This cover shuts the gear end of a gripper's body, 35 mm wide and 68.5 mm high, to IP54, and keeps one gear on its axle. Heights count from the body's base, depths outward from its end face.

- Threads for countersunk M2.5 × 8 screws: ±13.25 mm across, at 4, 39 and 64.5 mm.
- A sponge gasket, 2 mm thick and 33.1 × 66.4 mm, to be squeezed by a third. It is notched round the screws, from ±11.75 mm outward.
- A 3 mm axle, 35.25 mm up, ends at 1.6 mm. Its gear's face lies at −0.3 mm when pushed home and may float by 0.2 mm.
- A round head overhangs from 68.5 mm up, 7.5 mm beyond the end face, and the cover stays under it. Its underside has a recess 0.6 mm deep and 7 mm wide over the middle of the cover's top edge, as far as 3.2 mm beyond the end face.

Knocks from handling are the only load. 600 a year.

Screw pads, gasket seat and gear stop all lie on one side of a thin shell, which suits moulding. A small mould pays at 600 a year. I choose PA6-GF30, parted at the seat, with 1° of draft on the outside and in the hollows. The gasket's seat, the pads and the boss are straight; at 2.1 mm deep or less they still release. The gate, 4 mm wide and 2.4 mm deep from the seat, is at the top edge, where the head's recess clears its vestige.

The outside is a crown of 70 mm radius, 5 mm deep in the middle and 2.8 mm at the sides. Two hollows behind it keep the wall at 3 mm, and a 4 mm rib between them stiffens it.

The gasket's seat is 1.35 mm deep, which squeezes 2 mm of sponge by a third. A pad at each screw, 4.2 mm wide, bears on the body, so tightening can't crush the gasket further. The screw heads lie about 0.4 mm below the crown at their middle; the crown falls away toward the sides, so their outer edges stand 0.06 mm proud.

A boss of 7.5 mm reaches 0.1 mm into the body and so gives the gear its 0.2 mm of float. Its 3.6 mm core clears the axle's end by 0.3 mm.

The model, in CadQuery:

```python
"""Gear cover."""

import cadquery as cq

BODY_L, BODY_W, BODY_H = 63, 35, 68.5
END_X = BODY_L / 2
POCKET_DEPTH, POCKET_R = 12.5, 3.25
FLOOR_X = END_X - POCKET_DEPTH
FAST_MODULE = 0.5
PINION_TEETH = 17
IDLER_TEETH = 36
IDLER_W = 3
IDLER_PINION_W = 4.9
COLLAR_H = 0.3
IDLER_PLAY = 0.1
MOTOR_Z = 22
IDLER_Z = MOTOR_Z + FAST_MODULE * (PINION_TEETH + IDLER_TEETH) / 2
PLATE_T = 4
GEAR_X = -FLOOR_X - PLATE_T - COLLAR_H - IDLER_PLAY
COVER_T, COVER_R, DRAFT = 5, 70, 1
COVER_SCREW_PITCH = 26.5
COVER_SCREW_EDGE = 4
REAR_MIDDLE_Z = 39
SUNK_HEAD_D = 4.7
SUNK_HEAD_RIM = 0.4
SUNK_TOP = 3.3
SINK_D = 5.6
COVER_CLEAR_D = 2.9
COVER_WALL, HOLLOW_W, COVER_LIP, COVER_GAP, SCREW_PAD_W = 3, 17, 0.8, 0.12, 4.2
HOLLOWS = [(4, 40), (44, 64.5)]  # the rib between them stiffens the cover
GASKET_SEAT = 1.35
AXLE_BOSS_D, AXLE_BOSS_BORE = 7.5, 3.6


def cover_screws(middle_z):
    return [(side * COVER_SCREW_PITCH / 2, z) for side in (-1, 1) for z in (COVER_SCREW_EDGE, middle_z, BODY_H - COVER_SCREW_EDGE)]


def crown(radius):
    """A cylinder along y, about the axis of the cover's crown."""
    return (
        cq.Workplane("XZ", origin=(0, BODY_H / 2, COVER_T - COVER_R))
        .circle(radius)
        .extrude(BODY_H, both=True)
    )


def cover_skin():
    """The outside of a cover: z is outward from its seat on the body, y is up."""
    return (
        cq.Workplane("XY")
        .center(0, BODY_H / 2)
        .rect(BODY_W, BODY_H - 2 * COVER_GAP)
        .extrude(COVER_T + 1, taper=DRAFT)
        .intersect(crown(COVER_R))
    )


def cover_room(middle_z):
    """The hollows behind the crown and the gasket's seat; a pad under each screw bears on the body"""
    pads = [(x + (BODY_W / 2 if x > 0 else -BODY_W / 2), y) for x, y in cover_screws(middle_z)]
    room = (
        cq.Workplane("XY")
        .center(0, BODY_H / 2)
        .rect(BODY_W - 2 * COVER_LIP, BODY_H - 2 * (COVER_LIP + COVER_GAP))
        .extrude(GASKET_SEAT)
        .cut(cq.Workplane("XY").pushPoints(pads).rect(BODY_W, SCREW_PAD_W).extrude(GASKET_SEAT))
    )
    for low, high in HOLLOWS:
        outline = cq.Sketch().rect(HOLLOW_W, high - low).vertices().fillet(POCKET_R)
        room = room.union(
            cq.Workplane("XY", origin=(0, (low + high) / 2, 0))
            .placeSketch(outline)
            .extrude(COVER_T, taper=DRAFT)
            .intersect(crown(COVER_R - COVER_WALL))
        )
    return room


def countersink():
    """For an ISO 7046 M2.5 head, its middle sunk below the crown."""
    apex = SUNK_TOP - SUNK_HEAD_RIM - SUNK_HEAD_D / 2
    corners = [(0, 0), (COVER_CLEAR_D, 0), (COVER_CLEAR_D, apex + COVER_CLEAR_D / 2),
               (SINK_D, apex + SINK_D / 2), (SINK_D + 0.1, COVER_T), (0, COVER_T)]
    return (
        cq.Workplane("XZ")
        .polyline([(d / 2, z) for d, z in corners])
        .close()
        .revolve(360, (0, 0), (0, 1))
    )


def cover_shell(middle_z):
    shell = cover_skin().cut(cover_room(middle_z))
    sink = countersink()
    for x, y in cover_screws(middle_z):
        shell = shell.cut(sink.translate((x, y, 0)))
    return shell


hollow, face = COVER_T - COVER_WALL, IDLER_PINION_W + IDLER_W + IDLER_PLAY - GEAR_X - END_X
# A cored boss keeps the idler on its axle
boss_plane = cq.Workplane("XY", origin=(0, IDLER_Z, face))
boss = boss_plane.circle(AXLE_BOSS_D / 2).extrude(hollow - face + 0.1)
bore = boss_plane.circle(AXLE_BOSS_BORE / 2).extrude(hollow - face - 0.1)

result = cover_shell(REAR_MIDDLE_Z).union(boss).cut(bore)
```
